A suitcase's front wall is too thin to hold its handle and locks. A strip behind it must take their loads to the two end boards. Sizes are in mm, x from the case's middle, z down from the rim.

- Wall: inner face flat down to z = 74, glued to the strip. Keep 1.1 clear below the rim.
- End boards: inner faces at x = ±219, 9 thick. Wood screws 3 x 30 come through them at z = 14 and 50, with heads flush, into the middle of the strip's thickness.
- Handle: pulls outward with 150 N at each of x = ±46.
- Rivets of 3 mm at (±46, 12), (±46, 34), (±79, 20), (±161, 20), (±177, 12.5). The wall places them. Inside they are clinched 0.9 high over washers 7 across and 0.5 thick.
- A flat lining is glued over the strip, which may take up to 15 of depth.
- 20,000 a year.

The strip is a beam 438 mm long between the end boards, pulled at two points. I make it 10 mm thick and as tall as the flat wall allows, 72.9 mm.

Each bracket's 150 N acts 173 mm from the board. Across the two rivet holes the section modulus is about 970 mm³, so the stress is 150 x 173 / 970 = 27 MPa, which wood bears easily. The washers decide the species: 75 N on 26 mm² presses 2.9 MPa across the grain, close to what pine stands, so I take beech.

The rivet holes are 4 mm, which leaves the wall to place the rivets. Each has a counterbore 10 mm across and 2 mm deep; washer and clinch together are 1.4 mm high, so the lining lies flat.

Pilot holes of 2.1 mm run 23 mm into each end, for the 21 mm of screw that enters. One planed section needs only sawing and drilling, and stays bare for the glue.

The model, in CadQuery:

```python
"""Backing strip. The rim is at z = 0 and z points up, so depths below the rim are negative; y runs from the case's middle to the front."""

import cadquery as cq

LENGTH = 460
DEPTH = 315
BODY_H = 103
LID_H = 57
CORNER_R = 29
BINDING_T = 1.5
COVER_T = 0.5
PLY_T = 3
BOARD_T = 9
RAIL_T, RAIL_HOLE, SINK_D, SINK_H = 10, 4, 10, 2
PILOT_D = 2.1
PILOT_L = 23
SCREWS_Z = (14, 50)
GUARD_T = 0.6
GUARD_RIVET_X = 177
GUARD_RIVET_Z = 12.5
LATCH_X = 96
LOCK_Z = 20
LOCK_MID = 24
LOCK_RIVETS = 82
BRACKET_X = 46
BRACKET_RIVETS = 22
WALL_Y = DEPTH / 2 - BINDING_T
WALL_T = COVER_T + PLY_T + RAIL_T
PLY_OUT = BINDING_T + COVER_T
WOOD_TOP = GUARD_T + COVER_T
RAIL_Y = WALL_Y - WALL_T
BOARD_X = LENGTH / 2 - PLY_OUT - BOARD_T
SCREW_Y = RAIL_Y + RAIL_T / 2
HANDLE_Z = (BODY_H - LID_H) / 2


def mirrored(*corners):
    """The corners on one side of the y axis, and on round the other."""
    return [*corners, *[(-x, *rest) for x, *rest in reversed(corners)]]


GUARD_HOLES = mirrored((GUARD_RIVET_X, GUARD_RIVET_Z))
LOCK_HOLES = mirrored(*[(LATCH_X + LOCK_MID + s * LOCK_RIVETS / 2, LOCK_Z) for s in (1, -1)])
HANDLE_HOLES = mirrored(*[(BRACKET_X, HANDLE_Z + s * BRACKET_RIVETS / 2) for s in (1, -1)])

rail = (
    cq.Workplane("XY", origin=(0, SCREW_Y, CORNER_R - BODY_H))
    .box(2 * BOARD_X, RAIL_T, BODY_H - CORNER_R - WOOD_TOP, centered=(True, True, False))
    .copyWorkplane(cq.Workplane("XZ", origin=(0, RAIL_Y, 0)))
    .pushPoints([(x, -z) for x, z in GUARD_HOLES + LOCK_HOLES + HANDLE_HOLES])
    .cboreHole(RAIL_HOLE, SINK_D, SINK_H)
)

# Pilot holes for the screws in the rail's ends
pilots = (
    cq.Workplane("YZ", origin=(-BOARD_X, 0, 0))
    .pushPoints([(SCREW_Y, -z) for z in SCREWS_Z])
    .circle(PILOT_D / 2)
    .extrude(PILOT_L)
)

result = rail.cut(pilots).cut(pilots.mirror("YZ"))
```
